Between the right pillar and the head of our delivery robot there is a gap, bridged by an aluminium bracket and a cable. They need a cover. Datum: floor, under the middle of the axle; x rearward, y to the right.

The pillar's lining is a flat face at y 202.5. The bracket comes out of it from x 120 to 156 and z 1,043 to 1,070, and rises inward at 45 degrees into the head. The cable, 6 mm thick, comes through a 20 mm hole at x 171, z 1,072, and goes the same way.

The head's underside lies near z 1,070 and its side near y 192, with a 48 mm round between them. The head is fitted later, from above, and must not touch your part. The lining's flat is free from x 52 to 199, and from z 1,010 up to its sloping top edge. That edge passes z 1,064 at x 60, 1,075 at x 91, 1,086 at x 131, 1,096 at x 167 and 1,100 at x 187. One screw sits in this area, in an 8 mm hole at x 190, z 1,039. It is driven square to the lining after your part is on, so keep the hole and the way to it clear.

It carries no load, and gets wiped. 3,000 a year.

With no load to carry, this is a plain hollow sleeve in PC-ABS that follows the bracket at 45 degrees. It is injection moulded, with a wall of 2.8 mm measured in the lining's plane. Where the outline turns sharply the wall is thicker: about 4.7 mm at the front tip and 4 mm at the upper rear corner. Sink marks may show there, so look for them on the first mouldings.

Its foot is a rounded outline of about 131 x 75 mm on the lining, which takes in both the bracket and the cable's hole. The full rim is there to be bonded, so no screw shows. It starts at x 65, and its top edge stays about 1 mm inside the lining's flat. A foot that started at x 62 and ran 1 mm higher would hang about 1 mm over the lining's bevel from x 63 to 90. That would leave a gap up to about 0.7 mm deep under the rim, and wiping would leave dirt in it.

From the foot it narrows steadily as it rises, by 0.07 mm a side for each millimetre of height. That is the draft it needs to leave the mould along its own axis.

The upper end is cut to the shape of the head, 0.7 mm away from it all round. The head can then come down from above without touching, and the gap reads as an even seam.

At x 195.5 the side has a small flat for the gate.

The part in CadQuery (millimetres):

```python
"""Right neck, along its own axis.

The origin lies on the lining at x 135, y 202.5, z 1060 from the floor datum; x points forward, and z rises inward at 45 degrees.
The shape is worked out for the left side, at -y, and mirrored at the end.
"""

import math
import cadquery as cq

SEAM = 0.7
LINER_Y = 202.5
HEAD_HALF, HEAD_BACK_X, HEAD_EDGE_R, HEAD_BACK_R = 194, 251, 48, 62
HEAD_TOP, HEAD_BOTTOM = ((113, 1261), -14), ((28, 1066), 3)  # a point, and the slope in degrees
HEAD_SEAM = ((HEAD_BACK_X, 1169), 5)
HEAD_WALL, HEAD_DRAFT = 2.5, 1.5
NECK_SECTION = [(65, 1059), (95, 1075), (135, 1086), (172, 1095), (194, 1093), (190, 1066), (168, 1035), (138, 1021), (106, 1030), (78, 1046)]  # x, z on the liner; the curve through them stays inside its flat
NECK_LAND_X = 195.5  # a small flat for the gate
NECK = cq.Plane(origin=(135, -LINER_Y, 1060), xDir=(1, 0, 0), normal=(0, 1, 1))


def tan(degrees):
    return math.tan(math.radians(degrees))


def inset(points, by):
    """The corners of an anticlockwise polygon whose sides are moved inward."""
    corners, out = [cq.Vector(*p) for p in points], []
    for k, here in enumerate(corners):
        before = (here - corners[k - 1]).normalized()
        after = (corners[(k + 1) % len(corners)] - here).normalized()
        normal = cq.Vector(0, 0, 1).cross(before + after) * (1 / (1 + before.dot(after)))
        out.append((here.x + normal.x * by, here.y + normal.y * by))
    return out


def on_line(line, x):
    (x0, z0), degrees = line
    return z0 + (x - x0) * tan(degrees)


def head_body(way, sink=0.0):
    """The head's back, with its sides drafted for the upper (1) or lower (-1) shell; sink < 0 grows it."""

    def top(x):
        return on_line(HEAD_TOP, x) - sink

    def bottom(x):
        return on_line(HEAD_BOTTOM, x) + sink

    def back(z):
        return HEAD_BACK_X - sink - way * (z - HEAD_SEAM[0][1]) * tan(0.6)

    def half(z):
        return HEAD_HALF - sink - way * (z - 1160) * tan(HEAD_DRAFT)

    low, high = back(bottom(HEAD_BACK_X)), back(top(HEAD_BACK_X))
    sides = (
        cq.Workplane("YZ")
        .workplane(offset=-100)
        .polyline([(-half(1000), 1000), (half(1000), 1000), (half(1350), 1350), (-half(1350), 1350)])
        .close()
        .extrude(400)
    )
    return (
        cq.Workplane("XZ")
        .polyline([(-90, bottom(-90)), (low, bottom(low)), (high, top(high)), (-90, top(-90))])
        .close()
        .extrude(250, both=True)
        .edges("|Y")
        .fillet(HEAD_BACK_R - sink)
        .intersect(sides)
        .edges()
        .filter(lambda e: abs(e.Center().y) > 150)
        .fillet(HEAD_EDGE_R - sink)
    )


def neck_body(sink=0.0, start=0.0):
    """The left neck, uncut: it rises inward from the liner at 45 degrees and narrows by its draft."""

    def ring(run):
        points = inset(NECK_SECTION[::-1], sink + run * 0.07)
        curve = cq.Edge.makeSpline([cq.Vector(x, run - LINER_Y, z + run) for x, z in points], periodic=True)
        return cq.Wire.assembleEdges([curve])

    return cq.Workplane(obj=cq.Solid.makeLoft([ring(start), ring(75)], True))


land = cq.Workplane("XY").box(250 - NECK_LAND_X, 250, 200, centered=False).translate((NECK_LAND_X, -250, 1000))

left_neck_in_place = (
    neck_body()
    .cut(neck_body(HEAD_WALL + 0.3, -2))
    .cut(head_body(-1, -SEAM))
    .cut(land)
)

# Along its own axis.
left_neck = cq.Workplane(obj=left_neck_in_place.val().moved(cq.Location(NECK).inverse))

result = left_neck.mirror("YZ")
```
